- Job: join a robot arm's turning bearing, fixed centre post and end stops to its sheet-metal base. 300 a year, dry indoor use.
- Datum: the turning axis and the plate's underside.
- Below: a 2 mm steel pan with a flat top 158 mm square, a 96 mm hole and a slot for the driver that matches the plate's. Four M5 × 8 screws come up through it on a 124 mm square.
- Above: a bearing housing, 105 mm across, with a 74 mm spigot 1 mm high. Eight M4 screws come down on an 83 mm circle.
- Centre: a 30 mm post with a 14 mm pilot 4 mm long, held from below by four M4 on a 22 mm circle. A motor shaft is keyed rigidly into it, so post and housing must share one axis.
- Two 6 mm stop dowels at x ±34.7, y 48.9 mm carry rubber sleeves, 10 mm across, and take 72 N each, 3.5 mm above the plate.
- A straight driver must pass from below at radii 58 to 72 mm, at 45° between +x and −y.
- A pin sweeps round at 60 mm radius, 7 mm above the datum.

The pin that sweeps 7 mm up caps the thickness, and the screws want as much as they can get. 6 mm gives the M4 threads 1.5 diameters and takes the full 6 mm that the M5 screws reach past the pan.

The plate is 6061-T6, laser-cut to 144 mm square with the driver's slot, 9 mm wide, in the same cut. A laser edge can't locate a bearing, so the housing's recess, 74 mm across and 1.5 mm deep, is milled. The post's 14 mm bore is cut in that same set-up. This matters most here: any offset between the two would bend the keyed motor shaft once a turn.

Under the recess 4.5 mm remain, enough for the 4 mm pilot. The stop dowels press into reamed holes through the full thickness, where 72 N close to the surface is a light load. The recess, the post's bore and the dowel holes have 0.3 mm lead-ins.

The model, in build123d:

```python
"""Base plate."""

import math
from build123d import *

J1_RANGE = (-135, 135)
CLEAR = {2: 2.4, 2.5: 2.9, 3: 3.4, 4: 4.5, 5: 5.5, 6: 6.6}
LEAD = 0.3
FIT = 0.02
BASE, BASE_T, BASE_CORNER = 144, 6, 5
BASE_BOLTS, BASE_RECESS, BASE_RECESS_H = 124, 74, 1.5
SERVICE_R, SERVICE_W, SERVICE_WAY = (58, 72), 9, -45  # the driver's slot: radii that the driver reaches, width and direction in degrees
SLEW_OUTER = 83
SLEW_BOLTS = 8
POST_PILOT = 14
POST_BOLTS = 22
OVERRUN = 2  # degrees from the end of a range to its stop
STOP_PIN = 6
BUFFER_D = 10
J1_STOP_R = 60


def polar(length, angle, start=(0, 0)):
    return start[0] + length * math.cos(math.radians(angle)), start[1] + length * math.sin(math.radians(angle))


def circle_of(diameter, count, first=0):
    return [polar(diameter / 2, first + 360 * k / count) for k in range(count)]


def grid(a, b):
    return [(i * a / 2, j * b / 2) for i in (-1, 1) for j in (-1, 1)]


def overrun(limits):
    return limits[0] - OVERRUN, limits[1] + OVERRUN


J1_STOPS = overrun(J1_RANGE)
J1_STOP_GAP = 2 * math.degrees(math.asin((STOP_PIN + BUFFER_D) / 4 / J1_STOP_R))  # degrees from the sweeping pin, also 6 mm, to the stop dowel whose rubber sleeve it touches
BASE_STOPS = [polar(J1_STOP_R, a + s * J1_STOP_GAP - 90) for a, s in zip(J1_STOPS, (-1, 1))]


def seat(d, depth):
    """A reamed or milled bore with its lead-in, down from z = 0."""
    with BuildPart() as bore:
        Cylinder(d / 2, depth, align=HANG)
        Cone(d / 2, d / 2 + LEAD, LEAD, align=HANG)
    return bore.part


HANG = (Align.CENTER, Align.CENTER, Align.MAX)


def service_slot():
    with BuildSketch() as slot:
        SlotCenterPoint(polar(sum(SERVICE_R) / 2, SERVICE_WAY), polar(SERVICE_R[1], SERVICE_WAY), SERVICE_W)
    return slot.sketch


def base_outline():
    with BuildSketch() as outline:
        RectangleRounded(BASE, BASE, BASE_CORNER)
        add(service_slot(), mode=Mode.SUBTRACT)
    return outline.sketch


with BuildPart() as plate:
    extrude(base_outline(), amount=BASE_T)
    with Locations(*[(*p, BASE_T) for p in BASE_STOPS]):
        add(seat(STOP_PIN - FIT, BASE_T), mode=Mode.SUBTRACT)
    with Locations((0, 0, BASE_T)):
        add(seat(BASE_RECESS, BASE_RECESS_H), mode=Mode.SUBTRACT)
    with Locations((0, 0, BASE_T - BASE_RECESS_H)):
        add(seat(POST_PILOT, BASE_T), mode=Mode.SUBTRACT)
    for places, d in ((grid(BASE_BOLTS, BASE_BOLTS), 5), (circle_of(SLEW_OUTER, SLEW_BOLTS), 4), (circle_of(POST_BOLTS, 4), CLEAR[4])):
        with Locations(*places):
            Hole(d / 2)

result = plate.part
```
